- Closes the outer end of the pivot from which a robot's spring balancer hangs, and keeps the balancer on it.
- Datum: outer face of the bearing's inner ring, distances outward.
- Inner ring: 40 mm bore. The pivot it sits on ends 0.5 inside the datum.
- Balancer eye: end face at 9, bore 68. A lip seal in that bore needs a 50 mm running surface.
- One M16 cap screw along the axis holds the whole pivot together.
- The eye swings about 23° in all, slowly. The balancer's 18.9 kN acts across the bearing, so only clamping force and stray end load arrive here.
- Cardboard dust outside, grease inside.
- Yearly need: 200.

The screw must clamp the inner ring, the seal needs something to run on, and the eye's open bore needs a shield. One turned piece of C45 does all three.

A 50 mm collar, 10 long, presses on the inner ring and carries the seal lip. Because a gap of 0.5 stays between washer and pivot, the screw's force goes into the ring and not into the pivot's end. The collar stands 1 mm proud of the eye's face, so the flange beyond it never rubs as the balancer swings.

The flange is 74 across, 3 mm a side more than the eye's bore, and keeps direct dust off the seal. It brings the thickness outside the ring to 16, which spreads the load from the 24 mm screw head to the ring. The hole is 17.5, plain clearance for M16, so the screw doesn't centre the washer. With the screw alone, the collar could sit 0.75 mm off the screw's axis, where a lip seal of this size takes only about 0.25, so grease could get out and dust in. A spigot of 40 g6, 5 long, therefore enters the inner ring's bore. It has 0.025 of play there at most, which keeps the collar within 0.013 of the ring's axis. Spigot and collar are turned in one setting.

The spigot needs room, so the pivot's designer is asked to cut the pivot 5 mm shorter, to end 5.5 inside the datum, which keeps the 0.5 gap. On a pivot that ends 0.5 inside, the spigot would strike its end and leave the ring unclamped, so this washer goes only with the shorter pivot.

The part in FreeCAD (millimetres):

```python
"""Trunnion washer."""

import FreeCAD as App
import Part
from FreeCAD import Vector

LEAD_IN = 0.8  # chamfer on seats, pilots and shaft ends
SLIP = 0.02  # off a journal
NOSE = 0.4  # radius in the corners of turned shoulders
CLEARANCE = {4: 4.5, 6: 6.6, 8: 9, 10: 11, 12: 13.5, 16: 17.5, 24: 26}


def corners(shape, *points):
    """The round edges of a turned piece that stand at the given (diameter, z)."""
    return [
        e for e in shape.Edges
        if isinstance(e.Curve, Part.Circle)
        and any(abs(2 * e.Curve.Radius - d) < 1e-4 and abs(e.Curve.Center.z - z) < 1e-4 for d, z in points)
    ]


LUG_PAIR_BORE = 40
LUG_PAIR_WIDTH = 42  # over the cones
LUG_SEAL_BORE = 50
LUG_HALF = 30

LUG_WASHER_T = 16
LUG_WASHER_OD = 74
LUG_SPIGOT = 5  # 40 g6, centres the seal's collar in the inner ring's bore; the pivot ends 0.5 short of it

bore = CLEARANCE[16]
spigot_d = LUG_PAIR_BORE - SLIP
shoulder = LUG_HALF + 1 - LUG_PAIR_WIDTH / 2

spigot = Part.makeCylinder(spigot_d / 2, LUG_SPIGOT, Vector(0, 0, -LUG_SPIGOT))
collar = Part.makeCylinder(LUG_SEAL_BORE / 2, shoulder)
flange = Part.makeCylinder(LUG_WASHER_OD / 2, LUG_WASHER_T - shoulder, Vector(0, 0, shoulder))
hole = Part.makeCylinder(bore / 2, LUG_SPIGOT + LUG_WASHER_T + 2, Vector(0, 0, -LUG_SPIGOT - 1))
washer = spigot.multiFuse([collar, flange]).removeSplitter().cut(hole)

# a radius in each inner corner and a lead-in on each outer one
washer = washer.makeFillet(NOSE, corners(washer, (spigot_d, 0), (LUG_SEAL_BORE, shoulder)))
washer = washer.makeChamfer(LEAD_IN, corners(
    washer,
    (bore, -LUG_SPIGOT),
    (spigot_d, -LUG_SPIGOT),
    (LUG_SEAL_BORE, 0),
    (LUG_WASHER_OD, shoulder),
    (LUG_WASHER_OD, LUG_WASHER_T),
    (bore, LUG_WASHER_T),
))

result = washer
Part.show(result)
```
